Under a small robot's power board are solder joints that are live before any fuse, right where a hand plugs in the battery. Cover them.

The board is 52 mm long and 66 mm wide. Measure from its front edge and its centre line.
- Mounting holes: 18 and 48 mm back, 29 mm to each side. M3 screws come down through the board and your part into spacers 6 mm across, and clamp the stack.
- Battery socket, hanging down: 10 × 21 mm, centred 45 mm back on the centre line.
- Temperature socket: 5.9 × 4.5 mm, centred 32 mm back and 19.55 mm to the left.
- The first 12 mm of the board has wire terminals and stays open.

Trimmed pins stand 2 mm below the board. We want to inspect the joints without taking things apart. It must insulate. Two a year.

For two a year, a printed tray is the quickest way to get walls, bosses and openings in one insulating piece. Clear PETG lets the joints be seen, and it prints well with the floor on the bed, so nothing needs support.

The tray starts 12.5 mm back, behind the terminals, and follows the board's other three edges: 39.5 × 66 mm. It is 4 mm deep with a 1 mm floor and 1 mm walls. That leaves 3 mm inside, 1 mm more than the pins need.

The screws' clamping force must not bend the thin floor. Solid bosses therefore fill the four corners at full height and reach 3.5 mm inward from the centre of each 3.4 mm hole, enough to cover the 6 mm spacers.

Apart from the screws, only the two sockets pass through the floor. Their openings have 0.3 mm of play all round, too little for a finger or a loose screw to get in.

CAD program (CadQuery, mm):

```python
"""Lower guard. Over the fuse holders' pins, beside the hand that plugs the pack in.

The board's underside is z = 0 and the tray hangs below it. The board's front edge is at x = 116, its centre line at y = 0, and its left side toward -y.
"""

from math import copysign
import cadquery as cq

M3_CLEAR = 3.4
BOARD_CORNER = 2
POWER_BOARD = (116, 168, -33, 33)
POWER_POSTS = [(x, y) for x in (134, 164) for y in (-29, 29)]
GUARD_BELOW = 4
XT90_L = 21
XT90_W = 10
RAIL_OUTLET_X = 122
TERMINALS = {"switch": (RAIL_OUTLET_X, 24), "pump": (162.5, -20), "link": (163, 17.7), "battery": (161, 0), "thermistor": (148, -19)}  # the last two underneath
FUSE_X = 146.5
SOCKET_BODIES = {"link": (4.5, 13.9, 0.55, 0), "pump": (5.8, 7.4, 0.55, 0), "thermistor": (5.9, 4.5, 0, -0.55), "battery": (XT90_W, XT90_L, 0, 0)}  # size, and middle beside the pins
GUARD_X = 128.5
GUARD_WALL = 1
GUARD_PLAY = 0.3
GUARD_BOSS_D = 7

height = -GUARD_BELOW
sockets = ("battery", "thermistor")

x0, x1, y0, y1 = GUARD_X, *POWER_BOARD[1:]
middle = ((x0 + x1) / 2, (y0 + y1) / 2)
depth = height - copysign(GUARD_WALL, height)

# the bosses fill the corners
bosses = (
    cq.Workplane("XY")
    .pushPoints([(x + copysign(GUARD_BOSS_D / 2, x - FUSE_X), y + copysign(GUARD_BOSS_D / 2, y)) for x, y in POWER_POSTS])
    .rect(2 * GUARD_BOSS_D, 2 * GUARD_BOSS_D)
    .extrude(depth)
    .edges("|Z")
    .fillet(GUARD_BOSS_D / 2)
)
cavity = (
    cq.Workplane("XY")
    .moveTo(*middle)
    .rect(x1 - x0 - 2 * GUARD_WALL, y1 - y0 - 2 * GUARD_WALL)
    .extrude(depth)
    .cut(bosses)
)

lid = (
    cq.Workplane("XY")
    .moveTo(*middle)
    .rect(x1 - x0, y1 - y0)
    .extrude(height)
    .edges("|Z")
    .fillet(BOARD_CORNER)
    .cut(cavity)
)

for name in sockets:
    length, width, aside_x, aside_y = SOCKET_BODIES[name]
    x, y = TERMINALS[name]
    opening = (
        cq.Workplane("XY")
        .moveTo(x + aside_x, y + aside_y)
        .rect(length + 2 * GUARD_PLAY, width + 2 * GUARD_PLAY)
        .extrude(height)
    )
    lid = lid.cut(opening)

holes = cq.Workplane("XY").pushPoints(POWER_POSTS).circle(M3_CLEAR / 2).extrude(height)

result = lid.cut(holes)
```
